Four graphics cards plug into riser boards on the side of a case's centre wall. This part carries the risers. 1,000 a year.

In mm: distance ahead of the slot plane, then height z.
- Wall standoffs, M3, ends 6.8 off the wall: (9.5, 535), (173.5, 535), (28, 356), (157.5, 364), (9.5, 160.5), (173.5, 160.5).
- Riser holes 10.5 and 151.5 ahead, at z 546.5 and 518; three more sets follow, each 101.6 lower. The risers' backs lie 14.8 off the wall, and nothing may touch them between their fixings.
- Each card bracket ends in a tongue 0.8 thick, reaching to 4.6 from the wall. It lies against the slot plane and must be trapped there.
- Each card weighs 18 N, acting about 60 out from this part.

The load is small: 4 x 18 x 60 = 4,320 N mm, which over the 374.5 between top and bottom screws pulls with about 12 N. A flat plate of 1.2 mm galvanised steel DX51D is enough, and needs no bends.

It measures 180 x 416. Its rear edge does a second job: it stops 1.5 short of the slot plane, so a 0.8 tongue slides in with 0.7 play and can't swing forward. That saves a slotted strip for the tongues.

Sixteen holes of 5.4 take self-clinching standoffs for the risers. The six mounting holes are countersunk, because at least one of them lies under a riser board and a raised head would come near its solder joints.

Corners have a 3 mm radius. The plate is punched flat, countersinks up, and powder-coated before the standoffs go in. Their sixteen holes are masked for the coat, and so is a ring 10 across round each on the back, where the standoff's head bites: powder there would narrow the hole and weaken the grip.

CAD program (FreeCAD, mm):

```python
"""Riser plate.

The slot plane is y = 256, so a place ahead of it has y = 256 less that distance; z is the height.
x = 0 is the plate's back, 6.8 off the wall, and -x leads away from the wall.
"""

import math

import FreeCAD as App
import Part
from FreeCAD import Vector

SHEET = 1.2  # steel
RIVET_HOLE, SINK_D, SINK_ANGLE = 3.4, 6, 120  # for a thin countersunk M3 screw with a 120-degree head
STANDOFF_D = 5.4
SLOT_PITCH = 20.32
SLOT_Y = 256
COVER_T = 0.8
TONGUE_PLAY = 0.7
RISER_Y, RISER_Z, RISER_R = (74.5, SLOT_Y - COVER_T - TONGUE_PLAY), (139.5, 555.5), 3  # its rear edge traps the brackets' tongues
RISER_POSTS = [(y, z - 5 * SLOT_PITCH * i) for i in range(4) for y in (245.5, 104.5) for z in (546.5, 518)]
RISER_SCREWS = [(246.5, 535), (82.5, 535), (228, 356), (98.5, 364), (246.5, 160.5), (82.5, 160.5)]
LEFT = Vector(-1, 0, 0)

plate = Part.makeBox(
    SHEET, RISER_Y[1] - RISER_Y[0], RISER_Z[1] - RISER_Z[0], Vector(-SHEET, RISER_Y[0], RISER_Z[0])
)
plate = plate.makeFillet(RISER_R, [e for e in plate.Edges if e.BoundBox.XLength > SHEET / 2])

holes = [Part.makeCylinder(STANDOFF_D / 2, SHEET, Vector(0, y, z), LEFT) for y, z in RISER_POSTS]
holes += [Part.makeCylinder(RIVET_HOLE / 2, SHEET, Vector(0, y, z), LEFT) for y, z in RISER_SCREWS]
plate = plate.cut(holes)

sink_depth = SINK_D / 2 / math.tan(math.radians(SINK_ANGLE / 2))
sinks = [
    Part.makeCone(0, SINK_D / 2, sink_depth, Vector(sink_depth - SHEET, y, z), LEFT) for y, z in RISER_SCREWS
]
plate = plate.cut(sinks)

result = plate
Part.show(result)
```
